This link joins the shoulder and elbow of a 60 kg robot, axes 900 mm apart; 1,500 are needed a year. It bolts to two reducer outputs with their faces in one plane, the datum: 200 mm across with twelve M14 on 150 mm, and 146 mm with ten M12 on 110 mm. Inward of it pass the reducers' cases and the elbow's stop lug at 12 mm, the frame's lugs at 33 mm, up to 210 mm above the shoulder, the upper arm at 58 mm, and the frame's cheek at 75 mm. Peak torques are 7,000 and 3,000 Nm; two 60 × 41 mm buffers, 52 mm inward, 175 mm above and 21 mm beside the shoulder axis, take 130 kN, two of 62 × 34 mm, 29 mm inward, 131 mm below and 54 mm beside the elbow axis, take 71 kN, and a 74 × 62 mm gland must pass inside. Two cable clips stand on its outer face, away from the reducers, 140 and 790 mm above the shoulder axis and 36 mm behind the line between the axes, each on two M6 screws 20 mm apart.

The link needs stiffness in bending and twist, and room for cables inside, so it is a closed box. I cast it in ductile iron round one core, and mill the reducer seats, bolt faces and clip seats.

The box is 96 mm deep and tapers from 123 mm radius at the shoulder to 89 mm at the elbow, with 12 mm front and back walls. Two 64 × 150 mm ports in the back let the gland through. Beside the lower port I count only the flanks, each 12 × 60 mm and 105 mm from the middle: 7,000,000 × 111 / 15.9 million = 49 MPa. A blow on a shoulder buffer bends them harder: its 130 kN act 176 mm from the axis, which gives at most 22,900,000 × 111 / 15.9 million = 160 MPa, and common ductile iron yields at about 250 MPa.

The near face steps back to 30 mm from the datum, clear of the frame's lugs. A wedge cast on this recess backs the shoulder buffers, and sloping shoulders back the elbow's. The blow of 130 kN presses on iron at 53 MPa, and one M8 screw merely holds each buffer. The reducer bolts clamp 25 mm of metal.

The model, in build123d:

```python
"""Lower arm.

The shoulder turns about y; z runs from its axis to the elbow, and x forward.
The datum, the plane of the reducers' output faces, is y = -150, and inward is +y.
"""

import functools
import math
from collections import namedtuple
from build123d import *

UP = Rot(0, 0, 0)
FORWARD = Rot(0, 90, 0)
LEFT, RIGHT = Rot(-90, 0, 0), Rot(90, 0, 0)


def polar(radius, angle):
    return radius * math.cos(math.radians(angle)), radius * math.sin(math.radians(angle))


def ring(place, circle, count, start=0):
    """Places evenly spaced on a circle of that diameter."""
    return [place * Pos(*polar(circle / 2, start + 360 * k / count)) for k in range(count)]


def lifted(places, height):
    return [place * Pos(0, 0, height) for place in places]


ARM_LENGTH = 900
DRAFT = 1.5
STOCK = 3  # on the reducer seats and the calibration pad; clip seats have 1, and the bolt faces are sunk up to 17
LEAD_IN = 0.5
PITCH = {3: 0.5, 4: 0.7, 5: 0.8, 6: 1, 8: 1.25, 10: 1.5, 12: 1.75, 14: 2}
CLEAR = {3: 3.4, 4: 4.5, 5: 5.5, 6: 6.6, 8: 9, 10: 11, 12: 13.5, 14: 15.5, 16: 18.5}
Reducer = namedtuple("Reducer", "flange body output pilot thick reach bolt circle count out_bolt out_circle out_count bore ratio")
SHOULDER_REDUCER = Reducer(284, 236, 200, 25, 30, 78, 12, 262, 16, 14, 150, 12, 44, 161)
ELBOW_REDUCER = Reducer(216, 174, 146, 20, 22, 60, 10, 196, 12, 12, 110, 10, 30, 48)
OUTPUT_PILOT = 5  # an output flange stands this deep in its link
CHEEK_Y = -72
BRACKET_WIDTH = 36
BRACKET_SCREWS = [Pos(0, -10), Pos(0, 10)]
ARM_PARTING, ARM_FACE, ARM_BACK = -143, -96, -192
ARM_NEAR = [(ARM_PARTING, 123, 89), (-114, 121, 87), (ARM_FACE, 80, 50)]  # y, radius at the shoulder, radius at the elbow
ARM_FAR = [(ARM_PARTING, 123, 89), (-160, 118, 87), (-178, 100, 79), (ARM_BACK, 66, 54)]
ARM_ROOM = [(-108, 76, 47), (-122, 109, 75), (-155, 107, 75), (-164, 101, 73), (-171, 91, 68), (-177, 78, 60), (-180, 62, 50)]
ARM_RIDGE = (4, 7)  # height, half width
ARM_PAD = (250, 316, 126)  # from, to, front: the calibration pad on the ridge
ARM_PAD_FACE = Pos(ARM_PAD[2] - 3, ARM_PARTING, sum(ARM_PAD[:2]) / 2) * FORWARD
ARM_SEAT_Y, ARM_BOLT_Y = CHEEK_Y - SHOULDER_REDUCER.reach, -175
ARM_HUBS = [(0, SHOULDER_REDUCER, 154, 122), (ARM_LENGTH, ELBOW_REDUCER, 113, -92)]  # z, reducer, radius and length of the relief
ARM_WINDOWS, ARM_WINDOW = (470, 638), (62, 82, 20)
ARM_PORTS, ARM_PORT = (268, 668), (64, 150, 30)  # for the harness
ARM_CLIPS = [Pos(-36, ARM_BACK + 1, z) * RIGHT for z in (140, 790)]
ARM_RECESS_Y, ARM_STEP_Z, RECESS_WALL = -120, 212, 17  # the lugs of the frame pass over this recess
ARM_OVAL, ARM_OVAL_SIZE = Pos(0, ARM_FACE, 236) * RIGHT, (100, 34, 1.5)  # the foundry's sunk field
STOP_RADIUS, WEDGE_ANGLE, WEDGE_FOOT, WEDGE_TOP = 176, 7, 145, -77  # the shoulder's buffers stand on the flanks of a wedge that is cast on the arm
BUFFER_SIZE = (60, 41, 50)
BUFFER_PLATE = 4
BUFFER_THREAD = 14
BUFFER_SEATS = [Rot(0, hand * WEDGE_ANGLE, 0) * Pos(0, WEDGE_TOP - BUFFER_SIZE[1] / 2, STOP_RADIUS) * Rot(0, hand * 90, 0) * Rot(-DRAFT, 0, 0) for hand in (-1, 1)]
DAMPER_SIZE = (62, 34, 40)
DAMPER_SLOPE, DAMPER_RADIUS, DAMPER_Y = 39, 124, -121
ELBOW_LUG_SIZE = (40, 48, 48)
DAMPER_SETBACK = ELBOW_LUG_SIZE[1] / 2 + DAMPER_SIZE[2] + BUFFER_PLATE
DAMPER_SEATS = [Pos(0, DAMPER_Y, ARM_LENGTH) * Rot(0, hand * DAMPER_SLOPE, 0) * Pos(hand * DAMPER_RADIUS, 0, -DAMPER_SETBACK) * Rot(-DRAFT, 0, 90 - 90 * hand) for hand in (-1, 1)]
ARM_ROOM_PLAN = [(112, 168, 30), (112, 690), (14, 772, 20)]  # half of it; its gable leaves a wall under each damper


def side(y):
    """The plane across y on which sketches read (x, z)."""
    return Plane.XZ.offset(-y)


def outline(*corners):
    """A sketch through corners (u, v) or (u, v, radius)."""
    anticlockwise = sum(a[0] * b[1] - a[1] * b[0] for a, b in zip(corners, corners[1:] + corners[:1])) > 0
    with BuildSketch() as sketch:
        Polygon(*[corner[:2] for corner in corners[::1 if anticlockwise else -1]], align=None)
        for u, v, radius in [corner for corner in corners if len(corner) > 2]:
            fillet(sketch.vertices().sort_by_distance((u, v, 0))[0], radius)
    return sketch.sketch


def oblong(u0, u1, v0, v1, radius):
    return outline((u0, v0, radius), (u1, v0, radius), (u1, v1, radius), (u0, v1, radius))


def centred(width, height, radius):
    return oblong(-width / 2, width / 2, -height / 2, height / 2, radius)


def turn(profile, place=UP, mode=Mode.ADD):
    """Revolves a profile about the z of that place."""
    section = place * (Plane.XZ * outline(*[(d / 2, *rest) for d, *rest in profile]))
    revolve(section.faces(), Axis.Z.located(place), mode=mode)


def stud(places, d, height, mode=Mode.ADD):
    with Locations(*places):
        Cylinder(d / 2, height, align=(Align.CENTER, Align.CENTER, Align.MIN), mode=mode)


def drill(places, d, depth):
    stud(lifted(places, -depth), d, depth, Mode.SUBTRACT)


def spot_face(places, d, height=10):
    stud(places, d, height, Mode.SUBTRACT)


def seat(place, d, depth):
    """A bore with a lead-in."""
    turn([(0, -depth), (d, -depth), (d, -LEAD_IN), (d + 2 * LEAD_IN, 0), (0, 0)], place, Mode.SUBTRACT)


def tap(places, d, depth, pitch=None, drilled=None):
    """Tapped holes, drilled three pitches deeper unless another depth is given."""
    pitch = pitch or PITCH[d]
    drill(places, d, depth)
    drill(places, round(d - pitch + 0.01, 1), drilled or depth + 3 * pitch)


def face_off(place, width=1000, height=None):
    """Takes the stock off a face."""
    with Locations(place):
        Box(width, height or width, 40, align=(Align.CENTER, Align.CENTER, Align.MIN), mode=Mode.SUBTRACT)


def output_bolts(reducer, place):
    return ring(place, reducer.out_circle, reducer.out_count)


def arm_outline(y, low, high):
    """The lower arm seen from the side: two arcs and their tangents."""
    lean = math.degrees(math.asin((low - high) / ARM_LENGTH))
    (a, b), (c, d) = polar(low, lean), polar(high, lean)
    with BuildSketch(side(y)) as sketch:
        with BuildLine():
            ThreePointArc((-a, b), (0, -low), (a, b))
            Line((a, b), (c, ARM_LENGTH + d))
            ThreePointArc((c, ARM_LENGTH + d), (0, ARM_LENGTH + high), (-c, ARM_LENGTH + d))
            Line((-c, ARM_LENGTH + d), (-a, b))
        make_face()
    return sketch.sketch


@functools.cache
def lower_arm_blank():
    (_, low, high), (ridge, width), floor_y = ARM_NEAR[0], ARM_RIDGE, ARM_SEAT_Y + OUTPUT_PILOT + STOCK
    with BuildPart() as arm:
        loft([arm_outline(*row) for row in ARM_NEAR], ruled=True)
        fillet([e for e in arm.edges().filter_by(Plane.XZ) if e.center().Y > ARM_PARTING + 1], 12)
        loft([arm_outline(*row) for row in ARM_FAR])
        loft([arm_outline(ARM_PARTING + dy, low + out, high + out) for dy, out in ((width + 4, -3), (width - 2, ridge - 0.5), (0, ridge), (2 - width, ridge - 0.5), (-width - 4, -6))], ruled=True)
        extrude(side(ARM_PARTING) * oblong(90, ARM_PAD[2], *ARM_PAD[:2], 4), 16, both=True, taper=4)
        extrude(Pos(0, ARM_RECESS_Y) * (Plane.YZ * outline((0, 0), (0, ARM_STEP_Z, 4), (60, ARM_STEP_Z + 3), (60, 0))), 150, both=True, mode=Mode.SUBTRACT)
        with BuildSketch(Plane(ARM_OVAL)):
            SlotOverall(*ARM_OVAL_SIZE[:2])
        extrude(amount=ARM_OVAL_SIZE[2], taper=20, mode=Mode.SUBTRACT)
        for z, _, radius, length in ARM_HUBS:
            floor = Pos(0, floor_y, z)
            turn([(0, 0), (2 * radius, 0, 4), (2 * radius + 4, 60), (0, 60)], floor * LEFT, Mode.SUBTRACT)
            extrude(floor * (Plane.YZ * outline((0, 0), (0, length, 4), (60, length * 1.03), (60, 0))), 150, both=True, mode=Mode.SUBTRACT)
        root, top = (-DAMPER_SETBACK - (floor_y + rise - DAMPER_Y) * math.tan(math.radians(DRAFT)) for rise in (0, 60))
        for hand in (-1, 1):  # shoulders for the dampers
            extrude(Pos(0, floor_y, ARM_LENGTH) * Rot(0, hand * DAMPER_SLOPE, 0) * (Plane.YZ * outline((0, 0), (0, root, 4), (60, top), (60, 0))), hand * 200, mode=Mode.SUBTRACT)
        middle, slope = BUFFER_SEATS[0].position.Y, math.tan(math.radians(WEDGE_ANGLE))
        spread = (middle - ARM_PARTING) * math.tan(math.radians(DRAFT)) / math.cos(math.radians(WEDGE_ANGLE))
        flank = [(z * slope + spread, z, 3) for z in (WEDGE_FOOT, ARM_STEP_Z + 6)]
        extrude(side(ARM_PARTING) * outline(*flank, *[(-x, *rest) for x, *rest in flank[::-1]]), ARM_PARTING - WEDGE_TOP, taper=DRAFT)
    return arm.part


@functools.cache
def lower_arm_room():
    with BuildPart() as room:
        loft([arm_outline(*row) for row in ARM_ROOM], ruled=True)
        extrude(side(0) * outline(*ARM_ROOM_PLAN, *[(-x, *rest) for x, *rest in ARM_ROOM_PLAN[::-1]]), 250, mode=Mode.INTERSECT)
        ceiling, end = ARM_RECESS_Y - RECESS_WALL, ARM_STEP_Z + RECESS_WALL
        extrude(Plane.YZ * outline((ceiling, 0), (ceiling, end - 10, 12), (ARM_FACE, end + 20), (ARM_FACE, 0)), 150, both=True, mode=Mode.SUBTRACT)
        for z in ARM_WINDOWS:
            extrude(Pos(0, ARM_PARTING, z) * LEFT * centred(*ARM_WINDOW), ARM_FACE - ARM_PARTING)
        for z in ARM_PORTS:
            extrude(Pos(0, ARM_PARTING, z) * RIGHT * centred(*ARM_PORT), ARM_PARTING - ARM_BACK)
    return room.part


def clip_seat(place):
    return place * centred(36, BRACKET_WIDTH + 8, 7)


with BuildPart() as arm:
    add(lower_arm_blank())
    add(lower_arm_room(), mode=Mode.SUBTRACT)
    for z, reducer, _, _ in ARM_HUBS:
        inner, outer = Pos(0, ARM_SEAT_Y + OUTPUT_PILOT, z) * LEFT, Pos(0, ARM_BOLT_Y, z) * RIGHT
        spot_face([inner], reducer.output + 12, STOCK + 1)
        seat(inner, reducer.output, OUTPUT_PILOT)
        spot_face([outer], reducer.out_circle + 30, 30)
        drill(output_bolts(reducer, outer), CLEAR[reducer.out_bolt], 30)
    face_off(ARM_PAD_FACE, 90)
    tap(BUFFER_SEATS + DAMPER_SEATS, 8, BUFFER_THREAD)
    for place in ARM_CLIPS:
        extrude(clip_seat(place), 5, mode=Mode.SUBTRACT)
        tap([place * p for p in BRACKET_SCREWS], 6, 12)

result = arm.part
```
